- Holds the lower end of a battery cabinet's main fuse, with the copper parts that feed it, on an insulating base.
- Datum: front face of the base, a 10 mm laminate with a 14 mm hole.
- In front, in this order: the fuse's 2 mm blade, whose rear face must lie 10 mm ahead of the datum; an 18 mm copper sleeve; a 10 mm copper bar; a 2.5 mm cable lug. The blade has a slot for M8, open at one side, so that the fuse slides out when its nuts are slackened; the others have holes for M8.
- Nuts: M8 with captive washer, 8.8 mm high together, one in front and one behind. Tightened to 11 N m.
- Behind: an earthed steel plate, 35 mm from the datum. Live metal keeps at least 8 mm away from it.
- Current: 105 A, which the sleeve carries from bar to fuse.
- Inside a closed outdoor cabinet, with dew at times.
- One per cabinet, 300 a year.

Laminate creeps under a tight nut, and a joint that relies on it would loosen and heat up. So this post lets both nuts tighten on metal. It is turned from 16 mm hexagon brass, which doesn't rust in dew, and nickel plated.

The hexagon is 10 mm high. It puts the fuse at its height and takes a spanner against the 11 N m. Behind it, a knurled neck of 14.1 mm is pressed through the 14 mm hole. The neck is 11 mm long, so it stands 1 mm out of the base and the rear nut meets brass.

The front M8 thread is 44 mm long. Blade, sleeve, bar, lug and nut need 2 + 18 + 10 + 2.5 + 8.8 = 41.3 mm. The rear thread is 14 mm long and ends 10 mm from the earthed plate.

Tightening pulls with about 11 / (0.2 x 0.008) = 6.9 kN, or 188 MPa in M8's 36.6 mm², so the brass has to be half-hard.

The part in CadQuery (millimetres):

```python
"""Long bus post."""

import math

import cadquery as cq

LEAD_IN = 0.8
BAR_T = 5
BUS_BACK, BUS_FRONT, BUS_POST_H, BUS_RAISE = 25, 35, 10, 30
BUS_HEXAGON, BUS_NECK, BUS_TAIL, BUS_STUD = 16, 14, 14, 19  # across flats, hole for the neck, rear thread; the front thread ends BUS_STUD - BAR_T = 14 ahead of the copper bar
BUS_SHOULDER = BUS_BACK - 1  # the necks stand out behind the thickest sheet
CROSS_BAR_T = 10  # the copper bar, which slips over the thread

top = BUS_RAISE + CROSS_BAR_T - BAR_T + BUS_STUD

back = BUS_SHOULDER - BUS_FRONT

shaft = (
    cq.Workplane("XY", origin=(0, 0, back - BUS_TAIL))
    .circle(4)
    .extrude(top - (back - BUS_TAIL))
    .faces("<Z or >Z")
    .edges()
    .chamfer(LEAD_IN)
)
neck = (
    cq.Workplane("XY", origin=(0, 0, back))
    .circle((BUS_NECK + 0.1) / 2)
    .extrude(-back)
    .faces("<Z")
    .edges()
    .chamfer(LEAD_IN)
)
post = cq.Workplane("XY").polygon(6, BUS_HEXAGON / math.cos(math.pi / 6)).extrude(BUS_POST_H)

result = post.union(neck).union(shaft)
```
